This housing encloses the first gear stage of a forklift's steered drive unit and is part of the unit's structure. Yearly need: 300.

Origin: motor axis, on the lower joint face. The upper joint face lies 55 above. The pinion (52 outside) sits at (0, 0), the gear (148 outside) at (0, 96). Both span z 18 to 48, and the motor shaft ends at z 14. A 38 mm shaft collar comes up through the bottom at (0, 96).

A bevel gearbox hangs below and a turntable lies above. M12 bolts pass at (±98, 78), (±85, 135) and (±85, −45); 10 mm dowels at (±100, 112) locate all three.

The wheel sends up to 20 kN up through the case, and 6.5 kN of drive force acts at the floor, 338 below. The unit turns about the motor axis, with fixed plates 192 away. The gears run in oil, whose level must be checkable from the side.

Oil, gears and the wheel's load all meet in this piece, so it is one solid body rather than a weldment that could leak or warp. I mill it from continuous-cast ductile iron bar. That is dense enough to hold oil, and 300 a year do not call for a casting pattern.

Two overlapping round pockets follow the gears: 154 mm around the large one, 3 mm clear of its teeth, and 68 mm around the pinion. A 12 mm floor stays 2 mm below the motor shaft's end. The collar passes through a 44 mm hole.

Outside, the front is an arc of 182 mm radius about the motor axis, 10 mm clear of the fixed plates as the unit turns. The flanks are flat at ±112, which leaves 7 mm of iron outside the nearest bolt holes. An M12 plug hole in one flank, 33 mm up, opens into the gear's pocket and sets the oil level.

CAD program (CadQuery, mm):

```python
"""Gear case."""

import math
import cadquery as cq

SIDES = (-1, 1)  # toward -x, then +x
CLEAR = {4: 4.5, 5: 5.5, 6: 6.6, 8: 9, 10: 11, 12: 13.5, 16: 17.5, 20: 22}
GEAR_M = 2
PINION_TEETH = 24
GEAR_TEETH = 72
GEAR_Y = GEAR_M * (PINION_TEETH + GEAR_TEETH) / 2
BEVEL_SHAFT = 30
GEAR_ROOMS = (GEAR_M * (GEAR_TEETH + 2) + 6, GEAR_M * (PINION_TEETH + 2) + 16, BEVEL_SHAFT + 14)  # round the gear, the pinion and the shaft
CASE_H = 55
CASE_FLOOR = 12
CASE_R = 182
CASE_HALF = 112
CASE_BACK = -70
OIL_PLUG_AT, CASE_DOWELS = (CASE_HALF, 50, 33), [(s * 100, 112) for s in SIDES]
BOX_BOLTS, CASE_BOLTS = [(s * x, y) for x, y in ((98, 78), (85, 135)) for s in SIDES], [(s * 85, -45) for s in SIDES]


def case_blank():
    y = math.sqrt(CASE_R**2 - CASE_HALF**2)
    return (
        cq.Workplane("XY")
        .moveTo(-CASE_HALF, CASE_BACK)
        .lineTo(CASE_HALF, CASE_BACK)
        .lineTo(CASE_HALF, y)
        .threePointArc((0, CASE_R), (-CASE_HALF, y))
        .close()
        .extrude(CASE_H)
        .edges("|Z and <Y")
        .fillet(25)
    )


result = (
    case_blank()
    .faces(">Z")
    .workplane(origin=(0, 0, CASE_H))
    .pushPoints([(0, GEAR_Y)])
    .circle(GEAR_ROOMS[0] / 2)
    .cutBlind(CASE_FLOOR - CASE_H)
    .pushPoints([(0, 0)])
    .circle(GEAR_ROOMS[1] / 2)
    .cutBlind(CASE_FLOOR - CASE_H)
    .pushPoints([(0, GEAR_Y)])
    .hole(GEAR_ROOMS[2])
    .pushPoints(BOX_BOLTS + CASE_BOLTS)
    .hole(CLEAR[12])
    .pushPoints(CASE_DOWELS)
    .hole(10)
    .copyWorkplane(cq.Workplane("YZ", origin=OIL_PLUG_AT))
    .pushPoints([(0, 0)])
    .cboreHole(10.3, 12, 12, depth=56)
)
```
